In a servo motor, the front ball bearing takes all the thrust. This part keeps its outer ring in the front flange.

Datum: the outer ring's rear face, with rearward positive.

- The ring is 62 outside and 52 inside. It stands 0.2 out of a boss 92 across.
- The boss has four M4 threads on a 74 circle, 10 deep.
- Inside the ring turn the bearing's inner ring, 40 across, and the shaft's collar, 37 across.
- Thrust on the outer ring: 706 N rearward at peak.
- The potted winding behind leaves 7 free at a radius of 36, falling evenly to 3 at a radius of 55. Screw heads must fit in there too.
- Up to about 130 °C, inside the sealed motor.
- 1,500 a year.

A flat ring does this job: it presses on the bearing's outer ring and is screwed to the boss round it. It is laser-cut from S235 sheet, which needs no die, then tumbled and zinc-plated.

The bore is 54 mm. That leaves a contact about 3.4 mm wide on the ring, inside its rounded edge, and stays clear of the bearing's seals and of everything that turns. The outside matches the boss at 92 mm, and four 4.5 mm holes lie on the 74 mm circle.

At 3 mm the plate leaves about 2 mm to the winding at its rim, and room for low screw heads. Each screw carries 177 N of the thrust about 8 mm from the contact. Over a quarter of the ring that bends the plate to about 20 MPa. Because the bearing stands 0.2 mm proud, the plate meets it before the boss and clamps it without play.

The part in CadQuery (millimetres):

```python
"""Bearing retainer."""

import cadquery as cq

CLEAR = {3: 3.4, 4: 4.5, 5: 5.5, 6: 6.6}
FRONT_BOSS_D = 92
RETAINER_ID, RETAINER_T = 54, 3
RETAINER_PCD = 74
RETAINER_SCREW = 4

retainer = (
    cq.Workplane("XY")
    .circle(FRONT_BOSS_D / 2)
    .circle(RETAINER_ID / 2)
    .extrude(RETAINER_T)
    .faces(">Z")
    .workplane(origin=(0, 0, RETAINER_T))
    .polarArray(RETAINER_PCD / 2, 45, 360, 4)
    .hole(CLEAR[RETAINER_SCREW])
)

result = retainer
```
